One finger of a robot hand hangs on this piece, which also houses the screw drive that bends it. From the finger's base pivot, z runs toward the tip and y toward the back. Pins of 2 mm along x, each with a 2.02 mm land under its head that is pressed into one side of this piece, carry a 7.3 mm wide bone at y/z 0/0, turning from −2° to 80° toward the palm, and a link at −3.3/−3.2. A frame supports it at y −7.25, with a key 12 × 4 × 0.8 mm along z, centred at z −21, and M2 threads at x/z −5.3/−19.5 and 5.3/−14.5. On the z axis slides a 6.97 mm round nut with a 4.5 mm wide lug toward +y, which mustn't turn. Below it a 10 mm thrust bearing bears upward at z −25, and a motor plate with a 12 mm spigot closes the drive at z −30, held by M1.6 screws at x/y 5.5/5.5 and −5.5/−5.5. On the back, an M2 screw at x/z 5.3/−20.5 holds the hand's circuit board or back shell. A return spring starts at x −5.3, y 7.2, z −23.7 and ends on a pin of the bone at y/z 5.2/−4.7. There the drive pushes the bone with up to 290 N. The next finger is 20 mm away; 480 are needed yearly.

The nut's guide, the bearing seat and the pivots must keep their places to each other, so one piece carries them all. It is milled from aluminium 7075-T6.

The body is 14.5 mm wide, which leaves 5.5 mm to the next one at the base pivots. A 7.4 mm fork takes the bone between cheeks of 3.55 mm. When the fingertip is loaded, the link at −3.3/−3.2 pushes the finger up as well, with about 170 N at half bend. With 290 + 170 = 460 N on the base pin each cheek sees 230/(2 × 3.55) = 32 MPa.

From the lower end come the spigot's register, the 10 mm bearing seat and the 7 mm guide bore, all on one axis. A 4.6 mm slot toward the back guides the lug and stops the nut from turning.

The key slot is 1 mm deep, 0.2 mm more than the key, so the flat face bears on the frame. Both frame screws go in from the back, with their heads sunk to y 2.75. One rear corner is cut away for the spring, whose peg is pressed into a hole there.

CAD program (CadQuery, mm):

```python
"""Knuckle."""

import math
import cadquery as cq


def polar(centre, radius, angle):
    return (centre[0] + radius * math.cos(math.radians(angle)), centre[1] + radius * math.sin(math.radians(angle)))


PIN = 2
PRESS = -0.01
SLIP = 0.01
PEG_L = 6
PEG_NECK = 1
GAP = 0.2
CLEARANCE = {1.6: 1.8, 1.7: 1.9, 2: 2.2, 3: 3.4}
TAP_DRILL = {1.6: 1.25, 1.7: 1.3, 2: 1.6, 3: 2.5, 4: 3}
TAP_DEPTH = {1.6: 4.6, 2: 4, 3: 6}
DRILL_PAST = 1
BAR = 14.5
PLATE_SCREWS = [(5.5, 5.5), (-5.5, -5.5)]
SPIGOT_D = 12
BEARING_D = 10
BEARING_W = 4
COLLAR_T = 1
BORE = 7
LUG_SLOT = 4.6
SEAT_TOP = COLLAR_T + BEARING_W
BASE = (0, 0)
ANCHOR_1 = (-3.3, -3.2)
CRANK_R = 7
CRANK_AT = -42
CRANK = polar(BASE, CRANK_R, CRANK_AT)
KNUCKLE_END, KNUCKLE_FLOOR, KNUCKLE_SILL, KNUCKLE_R, KNUCKLE_SLOT_END = -30, -7.5, -6.3, 3.2, -21.3
KNUCKLE_SCREWS, KNUCKLE_BACK_SCREWS = [(-5.3, -19.5), (5.3, -14.5)], [(5.3, -20.5)]  # through to the frame, and for board or shell
HEAD_SEAT_Y, HEAD_SEAT_W = 2.75, 4.2
KEY_Z, KEY_L, KEY_W, KEY_H = -21, 12, 4, 0.8  # a key on the frame locates each knuckle
SPRING_X, SPRING_PEG, REBATE_X = -5.3, (7.2, -23.7), -3.5
REBATES = [(5.2, -26.5), (HEAD_SEAT_Y, KNUCKLE_SCREWS[0][1] - HEAD_SEAT_W / 2)]  # room for peg and spring: y of the floor, z of the end
FORK_GAP = 7.4


def window(plane, u0, u1, v0, v1, radius, depth):
    """A cutter across y with rounded corners."""
    return plane.moveTo(u0, v0).rect(u1 - u0, v1 - v0, centered=False).extrude(depth).edges("|Y").fillet(radius)


def belt(plane, discs):
    """The outline of a belt, led anticlockwise round discs (u, v, radius); a negative radius is an inside corner."""
    spans = []
    for (u, v, r), (p, q, t) in zip(discs, discs[1:] + discs[:1]):
        heading = math.degrees(math.atan2(q - v, p - u) - math.asin((t - r) / math.hypot(p - u, q - v)))
        spans.append((polar((u, v), r, heading - 90), polar((p, q), t, heading - 90), t))
    path = plane.moveTo(*spans[0][0])
    for (start, end, radius), following in zip(spans, spans[1:] + spans[:1]):
        path = path.lineTo(*end)
        if radius:
            path = path.tangentArcPoint(following[0], relative=False)
    return path.close()


def at_y(y):
    """The plane across y with x and z as its axes; it extrudes toward the palm side."""
    return cq.Workplane("XZ", origin=(0, y, 0))


def tapped(plane, spots, d):
    depth = TAP_DEPTH[d]
    drill = plane.pushPoints(spots).circle(TAP_DRILL[d] / 2).extrude(depth + DRILL_PAST)
    return plane.pushPoints(spots).circle(d / 2).extrude(depth).union(drill)


def drive_seat(z, length, slot_from):
    """Guide bore, lug slot, bearing seat, and the motor plate's register and threads"""
    seat = (
        cq.Workplane("XZ", origin=(0, 0, z))
        .polyline([
            (0, 0),
            (SPIGOT_D / 2, 0),
            (SPIGOT_D / 2, COLLAR_T),
            (BEARING_D / 2 + 0.3, COLLAR_T),
            (BEARING_D / 2, COLLAR_T + 0.3),
            (BEARING_D / 2, SEAT_TOP),
            (BORE / 2, SEAT_TOP),
            (BORE / 2, length),
            (0, length),
        ])
        .close()
        .revolve(360, (0, 0, 0), (0, 1, 0))
    )
    slot = window(cq.Workplane("XZ", origin=(0, 0, z)), -LUG_SLOT / 2, LUG_SLOT / 2, slot_from, length + 2, 1.6, -8.3)
    threads = tapped(cq.Workplane("XY", origin=(0, 0, z)), PLATE_SCREWS, 1.6)
    return seat.union(slot).union(threads)


half = BAR / 2
side_view = [(-half, KNUCKLE_END, 0), (half, KNUCKLE_END, 0), (half, KNUCKLE_FLOOR, 0), (4.6, KNUCKLE_FLOOR + 2.6, -2.6), (*BASE, KNUCKLE_R), (1 - half, -1.8, 1)]
knuckle = belt(cq.Workplane("YZ"), side_view).extrude(half, both=True)
knuckle = knuckle.cut(window(at_y(0), -FORK_GAP / 2, FORK_GAP / 2, KNUCKLE_SILL, 8, 1.6, half))
knuckle = knuckle.cut(window(at_y(half), -FORK_GAP / 2, FORK_GAP / 2, KNUCKLE_FLOOR, 8, 1.6, half))
knuckle = knuckle.cut(drive_seat(KNUCKLE_END, KNUCKLE_SILL - KNUCKLE_END + 2, KNUCKLE_SLOT_END - KNUCKLE_END))
knuckle = knuckle.cut(cq.Workplane("YZ").pushPoints([BASE, ANCHOR_1]).circle((PIN + SLIP) / 2).extrude(15, both=True))
knuckle = knuckle.cut(at_y(-half).center(0, KEY_Z).slot2D(KEY_L, KEY_W, 90).extrude(-KEY_H - GAP))
for floor, end in REBATES:
    rebate = (
        at_y(floor)
        .moveTo(-BAR, end)
        .rect(REBATE_X + BAR, CRANK[1] - end, centered=False)
        .extrude(-half)
        .edges(">X and <Z")
        .fillet(1.6)
    )
    knuckle = knuckle.cut(rebate)
knuckle = knuckle.cut(
    at_y(SPRING_PEG[0] + PEG_NECK).center(SPRING_X, SPRING_PEG[1]).circle((PIN + PRESS) / 2).extrude(PEG_L)
)
for x, z in KNUCKLE_SCREWS:
    head_seat = (
        at_y(half)
        .center(x + math.copysign(2, x), z)
        .slot2D(4 + HEAD_SEAT_W, HEAD_SEAT_W)
        .extrude(half - HEAD_SEAT_Y)
    )
    knuckle = knuckle.cut(head_seat)
knuckle = knuckle.cut(at_y(0).pushPoints(KNUCKLE_SCREWS).circle(CLEARANCE[2] / 2).extrude(15, both=True))
knuckle = knuckle.cut(tapped(at_y(half), KNUCKLE_BACK_SCREWS, 2))

result = knuckle
```
